- Sits in a robot's elbow between the joint's motor and its reducer, and ties the reducer's output to the elbow.
- Datum: the motor's mounting face.
- Motor side: pilot 110 x 3, four M8 on 145; a 112 mm O-ring in the motor's flange.
- Reducer side: output face 22 mm away, 190 across, nine M10 in three groups on 128; a 142 mm O-ring in that face. Its 33 mm input gear passes through the middle.
- Housing: aluminium bore 206, 26 deep, its floor level with the datum. Eight M10 threads on 170, 18 degrees either side of the model's x and y axes. A 13 mm hole through the bore's wall, 12 mm from the datum and 60 degrees from x toward y, gives access to the rim.
- The motor must come off while the reducer stays bolted.
- Spent grease has to leave the reducer through the rim.
- Torque: 1,040 N m rated, 2,600 peak, reversing.
- Needed: 300 a year.

Screw heads decide the material. Each M10 head presses some 30 kN on a ring of 16 by 11 mm, or about 280 MPa. Aluminium would yield under that; C45 takes it. The disc is turned to 206 x 26 mm, then drilled.

A 4 mm recess, 190 mm across, centres the reducer's output. Another, 110 mm across, centres the motor. Between them a 50 mm bore passes the input gear.

The eight housing screws go in from the reducer's side with their heads sunk 11 mm. At about 30 kN each, and friction of 0.15, they hold 8 x 30 x 0.15 x 85 = 3,060 N m against 2,600. The motor has its own four threads on the other face, so it comes off alone.

The counterbores start outside the 142 mm O-ring, and both sealing faces stay plain. The nine M10 threads run right through, inside that O-ring but outside the motor's, so their screws need thread locker to keep the grease in. A 9 mm hole runs from the rim into the bore and ends in an M10x1 thread for the grease plug.

The model, in build123d:

```python
"""Motor disc."""

import math
from typing import NamedTuple
from build123d import *

CENTRE = (0, 0)
SLIP = 0.05
STOCK = 3
LEAD = 0.5
PITCH = {3: 0.5, 4: 0.7, 5: 0.8, 6: 1, 8: 1.25, 10: 1.5, 12: 1.75, 14: 2, 16: 2, 20: 2.5}  # ISO 261
CLEARANCE = {3: 3.4, 4: 4.5, 5: 5.5, 6: 6.6, 8: 9, 10: 11, 12: 13.5, 14: 15.5, 16: 17.5, 20: 22}  # ISO 273
COUNTERBORE = {3: 6.5, 4: 8, 5: 10, 6: 11, 8: 15, 10: 18, 12: 20, 14: 23, 16: 26}


def circle_of(diameter, angles, centre=CENTRE):
    """Spots on a bolt circle."""
    return [(centre[0] + diameter / 2 * math.cos(math.radians(a)), centre[1] + diameter / 2 * math.sin(math.radians(a))) for a in angles]


def spaced(count, first=0):
    return [first + 360 * k / count for k in range(count)]


def point(side, level, spot=CENTRE):
    """A spot on the plane at that level of an axis: (y, z) on X, (x, z) on Y, (x, y) on Z."""
    u, v = spot
    return Vector({"X": (level, u, v), "Y": (u, level, v), "Z": (u, v, level)}[side[-1]])


def sign(side):
    return -1 if side[0] == "-" else 1


def station(side, level, spot=CENTRE, turn=0):
    """A place at that spot, with its z toward the side."""
    across = (0, 1, 0) if side[-1] == "X" else (1, 0, 0)
    return Plane(point(side, level, spot), across, point(side, sign(side))).location * Rot(0, 0, turn)


class Flat(NamedTuple):
    """A milled face that looks toward the side."""
    side: str
    level: float
    low: tuple
    high: tuple
    stock: float = STOCK


class Seat(NamedTuple):
    """A round face or bore, from its floor up; core is the diameter that is open before it is cut."""
    side: str
    level: float
    d: float
    height: float
    core: float = 0
    spot: tuple = CENTRE
    lead: float = 0


class Holes(NamedTuple):
    """Holes from a face: "tap" and "tap through", "clear" for a screw, "ream" or "drill"; sink is a counterbore's depth."""
    side: str
    level: float
    spots: list
    kind: str
    size: float
    depth: float
    sink: float = 0
    swing: float = 0  # about the piece's z
    lean: float = 0  # about its y
    pitch: float = 0  # of a fine thread

    def places(self, lift=0):
        """Where the screws' heads bear."""
        return [Rot(0, self.lean, self.swing) * station(self.side, self.level, spot) * Pos(0, 0, lift - self.sink) for spot in self.spots]


def grease_outlet(side, level, spot, wall, swing=0):
    """The thread of the plug that is taken out while fresh grease is pumped in at the reducer's far end"""
    if wall <= 16:
        return dict(outlet=Holes(side, level, [spot], "tap through", 10, wall, 0, swing, pitch=1))
    return dict(outlet_passage=Holes(side, level, [spot], "drill", 9, wall, 0, swing), outlet=Holes(side, level, [spot], "tap", 10, 9, 0, swing, pitch=1))


class Turned(NamedTuple):
    """A body of revolution: (diameter, z) along its outside and its bore, z rising."""
    outside: list
    inside: list = []
    chamfer: float = LEAD
    sharp: float = 0  # the diameter that keeps its edges, for teeth


def steps(start, *lengths):
    """(diameter, z) corners of a stepped profile, from each step's diameter and the z at which it ends."""
    starts = [start, *[end for _, end in lengths]]
    return [corner for (d, end), begin in zip(lengths, starts) for corner in ((d, begin), (d, end))]


class Keyseat(NamedTuple):
    """A key's seat in the +x side of a shaft."""
    key: str
    shaft: float
    middle: float


class Motor(NamedTuple):
    """An AC servo motor: flange face at z = 0, shaft toward -z."""
    bought: str
    square: float
    flats: float
    flange: float
    stator: float
    brake: float
    length: float
    cap: float
    pilot: float
    circle: float
    bolt: int
    shaft: float
    shaft_length: float
    keyseat: Keyseat
    kg: float


class Reducer(NamedTuple):
    """A three-crank cycloidal reducer: output face at z = 0, spur stage at the far end."""
    bought: str
    ratio: int
    outside: float
    spigot: float
    carrier: float
    length: float
    case: tuple
    flange: tuple
    case_bolts: tuple  # count, thread, circle
    carrier_bolts: tuple  # spread in each of three groups, thread, circle
    posts: float
    cranks: float
    sun: float
    kg: float

    def case_spots(self, centre=CENTRE):
        count, _, circle = self.case_bolts
        return circle_of(circle, spaced(count, 180 / count), centre)

    def carrier_spots(self):
        spread, _, circle = self.carrier_bolts
        return circle_of(circle, [group + k * spread for group in spaced(3) for k in (-1, 0, 1)])


MOTORS = {
    "Main": Motor("AC servo motor 200 V 5 kW, 23.9 N m and 22 A at 2000 rpm, 3000 rpm at most, with shaft seal, 24 V brake and absolute encoder",
                  176, 176, 16, 140, 185, 230, 110, 114.3, 200, 12, 28, 58, Keyseat("8x7x28", 28, -41), 26),
    "Elbow": Motor("AC servo motor 200 V 2.2 kW, 10.5 N m and 11 A at 2000 rpm, 3000 rpm at most, with shaft seal, 24 V brake and absolute encoder",
                   130, 128, 12, 92, 125, 148, 60, 110, 145, 8, 22, 50, Keyseat("6x6x32", 22, -30), 9.5),
    "Wrist": Motor("AC servo motor 200 V 1 kW, 3.2 N m and 6 A at 3000 rpm, with shaft seal, 24 V brake and absolute encoder",
                   90, 87, 9, 108, 140, 165, 54, 80, 100, 6, 14, 36, Keyseat("5x5x20", 14, -24), 3.4),
}
REDUCERS = {
    "J1": Reducer("hollow cycloidal reducer 368, ratio 35, 1960 N m, with main bearings and seal", 35,
                  368, 310, 290, 105, (4, 93), (45, 70), (12, 12, 340), (25, 16, 258), 200, 176, 104, 55),
    "J2": Reducer("cycloidal reducer 325, ratio 145, 3130 N m, with main bearings and seal", 145,
                  325, 284, 250, 125, (7, 116), (91, 116), (16, 10, 304), (16, 14, 180), 180, 140, 44, 44),
    "J3": Reducer("cycloidal reducer 244, ratio 145, 1080 N m, with main bearings and seal", 145,
                  244, 208, 190, 92, (9, 88), (72, 88), (12, 8, 226), (25, 10, 128), 128, 90, 33, 17),
}
J1_UNIT, J2_UNIT, J3_UNIT = REDUCERS.values()


def motor_spots(kind, centre=CENTRE):
    return circle_of(MOTORS[kind].circle, spaced(4, 45), centre)


ELBOW_FACE = 120
J3_MOTOR_LEVEL = -94
DISC = 206
DISC_THICK = ELBOW_FACE + J3_MOTOR_LEVEL
DISC_SPOTS = circle_of(170, [side + k * 18 for side in spaced(4) for k in (-1, 1)])
DISC_WEB, DISC_OUTLET_ANGLE, DISC_OUTLET_LEVEL = DISC_THICK - 4, 60, -12
MOTOR_DISC = Turned(steps(-DISC_THICK, (DISC - 3 * SLIP, 0)), steps(-DISC_THICK, (J3_UNIT.carrier, -DISC_WEB), (50, -4), (MOTORS["Elbow"].pilot, 0)))
MOTOR_DISC_CUTS = dict(
    reducer=Holes("-Z", -DISC_WEB, J3_UNIT.carrier_spots(), "tap through", 10, DISC_WEB),
    motor=Holes("+Z", 0, motor_spots("Elbow"), "tap", 8, 15),
    housing=Holes("-Z", -DISC_WEB, DISC_SPOTS, "clear", 10, DISC_WEB, 11),
    **grease_outlet("+X", DISC / 2, (0, DISC_OUTLET_LEVEL), 79, DISC_OUTLET_ANGLE),
)


def outline(corners, on=Plane.XY):
    """A sketch of a polygon; a corner with a third number is rounded to that radius."""
    with BuildSketch(on) as sketch:
        Polygon(*[corner[:2] for corner in corners], align=None)
        for u, v, radius in [corner for corner in corners if len(corner) == 3]:
            fillet(sketch.vertices().sort_by_distance((u, v, 0))[0], radius)
    return sketch.sketch


def revolved(corners):
    """The solid that (radius, z) corners sweep about z."""
    with BuildPart() as solid:
        revolve(outline(corners, Plane.XZ), Axis.Z)
    return solid.part


def contours(shape):
    """(radius, z) along the outside and the bore of a turned shape, with its square edges chamfered."""
    def chamfered(profile, outward):
        line = [Vector(d / 2, z) for d, z in profile]
        line = [line[0] - Vector(2 * outward, 0), *line, line[-1] - Vector(2 * outward, 0)]
        corners = []
        for before, here, after in zip(line, line[1:], line[2:]):
            into, out = (here - before).normalized(), (after - here).normalized()
            size = min(shape.chamfer, (here - before).length / 2, (after - here).length / 2)
            square = into.cross(out).Z * outward > 0.99 and abs(2 * here.X - shape.sharp) > 0.001
            corners += [here - into * size, here + out * size] if square else [here]
        return [(corner.X, corner.Y) for corner in corners]

    outside, inside = chamfered(shape.outside, 1), chamfered(shape.inside, -1) if shape.inside else []
    if inside and shape.inside[0][1] > shape.outside[0][1]:  # a blind bore
        inside[:2] = [(shape.inside[0][0] / 2, shape.inside[0][1])]
    if inside and shape.inside[-1][1] < shape.outside[-1][1]:
        inside[-2:] = [(shape.inside[-1][0] / 2, shape.inside[-1][1])]
    return outside, inside


def section(shape):
    """The half section of a turned shape, as a sketch on the XZ plane."""
    outside, inside = contours(shape)
    if not inside:
        inside = [(0, outside[0][1]), (0, outside[-1][1])]
    elif inside[0][1] > outside[0][1]:
        inside = [(0, outside[0][1]), (0, inside[0][1]), *inside]
    elif inside[-1][1] < outside[-1][1]:
        inside = [*inside, (0, inside[-1][1]), (0, outside[-1][1])]
    return outline(outside + inside[::-1], Plane.XZ)


def hole_section(holes):
    """(radius, z) of one hole. Threads are plain at the major diameter; under a blind one the tap drill goes three pitches on."""
    radius, depth = (CLEARANCE[holes.size] if holes.kind == "clear" else holes.size) / 2, holes.depth
    mouth = [(radius, 0)]
    if holes.sink:  # at a dowel's hole it is only drilled, and ends in the drill's cone
        wide = COUNTERBORE[holes.size] / 2
        mouth = [(wide, 0), (wide, -holes.sink), (radius, -holes.sink - 0.6 * (wide - radius) * (holes.kind == "ream"))]
    if holes.kind != "tap":
        return [(0, 0), *mouth, (radius, -depth), (0, -depth)]
    pitch = holes.pitch or PITCH[holes.size]
    core, floor = radius - pitch / 2, -depth - 3 * pitch
    return [(0, 0), *mouth, (radius, -depth), (core, -depth), (core, floor), (0, floor - 0.36 * core)]


def cutters(feature):
    """The solids that a face, a seat or a set of holes takes away."""
    if isinstance(feature, Flat):
        low, high = point(feature.side, feature.level, feature.low), point(feature.side, feature.level + sign(feature.side) * (feature.stock + 1), feature.high)
        return [Solid.make_box(*map(abs, high - low), Plane(tuple(map(min, low, high))))]
    if isinstance(feature, Seat):
        radius, top, lead = feature.d / 2, feature.height, feature.lead
        wall = [(radius, top - lead), (radius + lead, top)] if lead else [(radius, top)]
        return [station(feature.side, feature.level, feature.spot) * revolved([(0, 0), (radius, 0), *wall, (0, top)])]
    drill = revolved(hole_section(feature))
    return [place * drill for place in feature.places(feature.sink)]


def machine(*features):
    """Cuts faces, seats and holes from the part that is being built."""
    if features:
        add([solid for feature in features for solid in cutters(feature)], mode=Mode.SUBTRACT)


def turned(shape, *features):
    with BuildPart() as part:
        revolve(section(shape), Axis.Z)
        machine(*features)
    return part.part


result = turned(MOTOR_DISC, *MOTOR_DISC_CUTS.values())
```
